Our pool robot is pulled up by a 2 mm braided cord, and this part anchors it to the cover. Full of water, the robot pulls with 80 N, straight up. The owner should be able to replace a worn cord.

The part closes a pocket in the ABS cover, which spans a little over 38° and runs from 111 to 140.4 mm from the robot's centre. It should lie flush with the cover's top, which falls from 121.5 mm above the pool floor at the inner edge to 117.3 mm at the outer. The pocket is 2.5 mm deep. In its floor are two wells, 6.5 mm wide, at 127 mm radius and 9° to each side of the middle. Each ends at 108 mm height on a 2.5 mm floor with a 3.3 mm hole, reachable from below before the robot is closed. The part sees sun and chlorine. Make 30,000 a year.

The panel must match the cover in colour and take a steady pull, so it is moulded in ABS like its neighbour. Plain ABS turns brittle in the sun, so the grade must be UV-stabilised. It is a 2.5 mm sector that follows the cover's curve.

The anchor is a lug, 18 mm long and about 6 mm wide, at 136 mm radius. A 3 mm hole runs through its length: a 2 mm cord passes, and a knot behind the lug holds it and can be untied. The lug's long upper edges are rounded. The hole lies across the mould's pull and takes one slide. A pull straight up bends the cord 90° over the mouth where it leaves, and a sharp mouth would chafe it. So the slide enters at that end and rounds the upper half of the mouth by 1 mm, which leaves 0.4 mm of the lug's end beside it. The lower half, which the pulled cord doesn't touch, stays sharp: rounded too, it would cut into the panel's top. The knot sits at the other mouth.

Two 6 mm bosses reach down to 108 mm and take 2.9 mm tapping screws from below, so no screw shows. The lug lies outside the screws, and the panel levers on its inner edge. The screws together see 80 × 24.6 / 14 = 140 N. The cord pulls at one end of the lug, 9 mm from the middle, and the screws stand 39.7 mm apart, so 80 × 9 / 39.7 = 18 N shifts to the nearer screw: it sees 88 N, the other 52 N. A pull test should confirm this.

CAD program (FreeCAD, mm):

```python
"""Cord panel."""

import math

import FreeCAD as App
import Part
from FreeCAD import Vector

RIB_DRAFT = 0.6
SMALL_PILOT = 2.3
BROW = (143, 116.6)
CREST = (126, 120.3, 150)
DECK_R, DECK_Z = 111, 121.5
SEAT_Z = 108  # underside of the panel's bosses
SEAT_BOSS_D = 6
PANEL_SPAN = 38
PANEL_R = 140
PANEL_THICK = 2.5
PANEL_SCREW_R, PANEL_SCREW_ANGLES = 127, (-9, 9)
LUG_R, LUG_Z, LUG_LENGTH, LUG_BORE = 136, 120.6, 18, 3
MOUTH_ROUND = 1  # where the cord leaves the lug and bends upward

ORIGIN = Vector(0, 0, 0)
X_AXIS = Vector(1, 0, 0)
Z_AXIS = Vector(0, 0, 1)


def lean(height, angle):
    """What a face of that height loses to its draft."""
    return abs(height) * math.tan(math.radians(angle))


def polar(radius, angle):
    return radius * math.cos(math.radians(angle)), radius * math.sin(math.radians(angle))


def outline(corners):
    """A face in the XZ plane through corners; a third number rounds that corner."""
    points = [Vector(c[0], 0, c[1]) for c in corners]
    count = len(points)
    starts, ends, arcs = [], [], []
    for i, corner in enumerate(corners):
        point = points[i]
        if len(corner) == 3:
            radius = corner[2]
            back = (points[i - 1] - point).normalize()
            ahead = (points[(i + 1) % count] - point).normalize()
            half = back.getAngle(ahead) / 2
            reach = radius / math.tan(half)
            start, end = point + back * reach, point + ahead * reach
            middle = point + (back + ahead).normalize() * (radius / math.sin(half) - radius)
            arcs.append(Part.Arc(start, middle, end).toShape())
        else:
            start = end = point
            arcs.append(None)
        starts.append(start)
        ends.append(end)
    edges = []
    for i in range(count):
        if arcs[i]:
            edges.append(arcs[i])
        edges.append(Part.LineSegment(ends[i], starts[(i + 1) % count]).toShape())
    return Part.Face(Part.Wire(edges))


def turned(corners, span):
    """A section (radius, height) revolved about z, lying evenly about +x."""
    return outline(corners).revolve(ORIGIN, Z_AXIS, span).rotated(ORIGIN, Z_AXIS, -span / 2)


def post(diameter, root, tip, angle=RIB_DRAFT):
    """A drafted boss or core pin along z, with that diameter at its tip."""
    return Part.makeCone(diameter / 2 + lean(tip - root, angle), diameter / 2, abs(tip - root),
                         Vector(0, 0, root), Vector(0, 0, 1 if tip > root else -1))


def pilot(diameter, mouth, floor):
    """The drafted hole for a tapping screw, with that diameter half way down."""
    return post(diameter - lean(floor - mouth, RIB_DRAFT), mouth, floor)


def rib(x0, x1, y0, y1, root, tip, angle):
    """A drafted block along z, with those sizes at its tip."""
    wires = []
    for height, more in ((root, lean(tip - root, angle)), (tip, 0)):
        wires.append(Part.makePolygon([
            Vector(x0 - more, y0 - more, height),
            Vector(x1 + more, y0 - more, height),
            Vector(x1 + more, y1 + more, height),
            Vector(x0 - more, y1 + more, height),
            Vector(x0 - more, y0 - more, height),
        ]))
    return Part.makeLoft(wires, True, True)


def dome(drop=0):
    """The cover's top line, drawn past both edges of the pocket."""
    return [(DECK_R - 3, DECK_Z + 0.2 - drop), (CREST[0], CREST[1] - drop, CREST[2]), (BROW[0], BROW[1] - drop)]


def panel_slab(upper, lower, margin):
    """The cord panel's sector, between two depths under the cover's top."""
    span = PANEL_SPAN + 2 * math.degrees(margin / PANEL_SCREW_R)
    inner, outer = DECK_R + 0.4 - margin, PANEL_R + margin
    ring = turned([(inner, 100), (outer, 100), (outer, 130), (inner, 130)], span + 20)
    return turned(dome(upper) + dome(lower)[::-1], span).common(ring)


def seat_boss(root):
    """A screw boss under the panel."""
    return post(SEAT_BOSS_D, root, SEAT_Z).cut(pilot(SMALL_PILOT, SEAT_Z - 1, root - 1))


def cord_hole():
    # the slide enters from -y, where the cord leaves
    length = 80 + LUG_LENGTH / 2 + 1
    return Part.makeCone(LUG_BORE / 2, LUG_BORE / 2 + lean(length, RIB_DRAFT), length,
                         Vector(LUG_R, LUG_LENGTH / 2 + 1, LUG_Z), Vector(0, -1, 0))


def cord_mouth():
    """What the slide takes off the lug's end: it rounds the upper half of the hole's mouth and leaves the end flat round it."""
    edge, end = LUG_BORE / 2 + lean(LUG_LENGTH, RIB_DRAFT) - 0.02, LUG_LENGTH / 2 - 0.05
    section = outline([(1, end - 1.5), (edge, end - 1.5), (edge, end, MOUTH_ROUND), (5, end), (5, end + 1), (1, end + 1)])
    half = section.revolve(ORIGIN, Z_AXIS, 180)
    return half.rotated(ORIGIN, X_AXIS, 90).translated(Vector(LUG_R, 0, LUG_Z))


bosses = [seat_boss(119).translated(Vector(*polar(PANEL_SCREW_R, angle), 0)) for angle in PANEL_SCREW_ANGLES]

lug_top = LUG_Z + 3.2
lug = rib(LUG_R - 3, LUG_R + 3, -LUG_LENGTH / 2, LUG_LENGTH / 2, 116.8, lug_top, 2)
long_edges = [e for e in lug.Edges if e.CenterOfMass.z > lug_top - 0.01 and e.Length > LUG_LENGTH - 1]
lug = lug.makeFillet(2.4, long_edges)

panel = panel_slab(0, PANEL_THICK, 0).fuse(bosses + [lug]).removeSplitter()
panel = panel.cut(cord_hole())
panel = panel.cut(cord_mouth()).removeSplitter()

result = panel
Part.show(result)
```
